- Takes the drive from a mitre gear to the wave generator of a robot's tool axis. Positions count along the shaft from the wrist centre.
- Mitre gear: bore Ø8 from 7.2 to 20, held by two M3 set screws at 16.3, one of which needs a flat.
- Two ball bearings, 8 × 19 × 6, at 20 to 26 and 43.5 to 49.5, pressed on from the gear's end. A lip seal runs on Ø8 between them.
- Wave generator: bore Ø8.03 with a flat 3.5 from the axis. It seats at 52.5, and its 8 mm web is clamped by an M4 × 8 screw and a 1 mm washer.
- Torque 1 N m at peak, losses included, both ways, at up to 3,800 rpm.
- One per robot, 300 a year.

At 1 N m an 8 mm shaft sees 16 × 1,000 / (π × 8³) = 10 MPa in twist. The bearings and the gear set the diameter, not strength. C45 turns well, but at about 200 HB it is too soft for the lip seal, which wants at least 45 HRC, and the spiral left by turning would pump grease past the lip. So the seal's track, from 36 to 43 mm, is induction hardened to at least 45 HRC, then plunge-ground to Ra 0.2 to 0.8.

The shaft runs from 8 to 60 mm and is turned, then ground to 8.006, so the bearings press on lightly. At that size all the way, though, the outer bearing would be pressed right across the seal's track, 0.006 tight, and could score it. The stretch from 27 to 43 is therefore ground down to 7.98: the bearing slides over it, and the seal still runs on it. A Ø10.5 collar from 49.5 to 52.5 does two jobs: the outer bearing stops against one side and the wave generator seats on the other.

The generator's web ends at 60.5, half a millimetre past the shaft. The washer therefore clamps the generator and not the shaft's end. The M4 thread behind it is 9 deep.

Each end has a flat 0.5 deep, one for the set screw and one to drive the generator. The inner flat stops at 19, so the bearing at 20 sits on a full round.

The model, in build123d:

```python
"""J6 shaft."""

import math
from build123d import *

LEAD = 0.5  # lead-in chamfer of seats and spigots
PITCH = {3: 0.5, 4: 0.7, 5: 0.8, 6: 1, 8: 1.25, 10: 1.5, 12: 1.75, 16: 2, 20: 2.5}  # ISO 261 coarse
POINT = math.tan(math.radians(90 - 118 / 2))  # height of a drill's point over its radius
FLAT = 0.5  # depth of the flat that a set screw bears on
MITRE = dict(module=1, teeth=20, face=5, hub=16, mount=20, screw_z=16.3, backlash=0.12)
WRIST = dict(r=40, half=36, shoulder=36, front=44, recess=59, seal=66, floor=24, bore=44, web=16, nose_bore=28, ports=55)
CARRIER_T = 4  # flange of the J6 bearing carrier
SHAFT = dict(d=8, k5=0.006, collar=10.5, collar_h=3, tip=8, flat=10)
GENERATOR = dict(web=8, sink=13, m=4, thread=9, washer=(4.3, 12, 1))  # the J6 wave generator is screwed against its shaft's collar
# Ground down between the bearings, so that the outer one slides over the seal's track; from 36 on it is induction hardened to at least 45 HRC and plunge-ground to Ra 0.2 to 0.8
TRACK = dict(d=7.98, start=27, end=43)
J6_X = WRIST["front"] + CARRIER_T  # where the J6 reducer begins


def spun(points):
    """The solid that an outline of (radius, z) sweeps round Z."""
    outline = [p for k, p in enumerate(points) if p != points[k - 1]]
    return Solid.revolve(Face(Wire.make_polygon([(r, 0, z) for r, z in outline])), 360, Axis.Z)


def tap_drill(m, pitch=None):
    return round(m - (pitch or PITCH[m]) + 0.01, 1)


def drilled(m, depth):
    """How deep the hole under a blind thread is drilled."""
    return depth + max(3 * PITCH[m], 2)


def Round(d, z0, z1, draft=0, mode=Mode.ADD):
    """A cylinder, or a cone that narrows by its draft, from z0 to z1."""
    add(spun([(0, z0), (d / 2, z0), (d / 2 - abs(z1 - z0) * math.tan(math.radians(draft)), z1), (0, z1)]), mode=mode)


def Block(x, y, z, mode=Mode.ADD):
    """A box between two values on each axis."""
    add(Solid.make_box(*(abs(b - a) for a, b in (x, y, z)), Plane((min(x), min(y), min(z)))), mode=mode)


def Tapped(m, depth, over=0):
    """A thread at its major diameter, with the drilled hole and its point below."""
    r, end = tap_drill(m) / 2, -drilled(m, depth)
    add(spun([(0, over), (m / 2, over), (m / 2, -depth), (r, -depth), (r, end), (0, end - r * POINT)]), mode=Mode.SUBTRACT)


def rims(part, *circles):
    """The circular edges about Z that have these (diameter, z)."""
    return [e for e in part.edges().filter_by(GeomType.CIRCLE) if any(abs(e.radius - d / 2) < 1e-3 and (e.arc_center - Vector(0, 0, z)).length < 1e-3 for d, z in circles)]


J6_SHAFT = (J6_X + 1.5, J6_X + 12)


def wrist_shaft(collar, end):
    """z is the distance from the wrist centre; each end has a flat."""
    d, k5, tip, high = SHAFT["d"], SHAFT["k5"], SHAFT["tip"], SHAFT["collar_h"]
    with BuildPart() as shaft:
        Round(d + k5, tip, end)
        Round(SHAFT["collar"], collar, collar + high)
        chamfer(rims(shaft, (d + k5, tip), (d + k5, end)), LEAD)
        for span in ((tip, MITRE["mount"] - 1), (collar + high + 1, end)):
            Block((d / 2 - FLAT, d), (-d, d), span, mode=Mode.SUBTRACT)
    return shaft.part


with BuildPart() as shaft:
    add(wrist_shaft(*J6_SHAFT))
    add(spun([(TRACK["d"] / 2, TRACK["start"]), (SHAFT["d"], TRACK["start"]), (SHAFT["d"], TRACK["end"]), (TRACK["d"] / 2, TRACK["end"])]), mode=Mode.SUBTRACT)
    with Locations((0, 0, J6_SHAFT[1])):
        Tapped(GENERATOR["m"], GENERATOR["thread"])

result = shaft.part
```
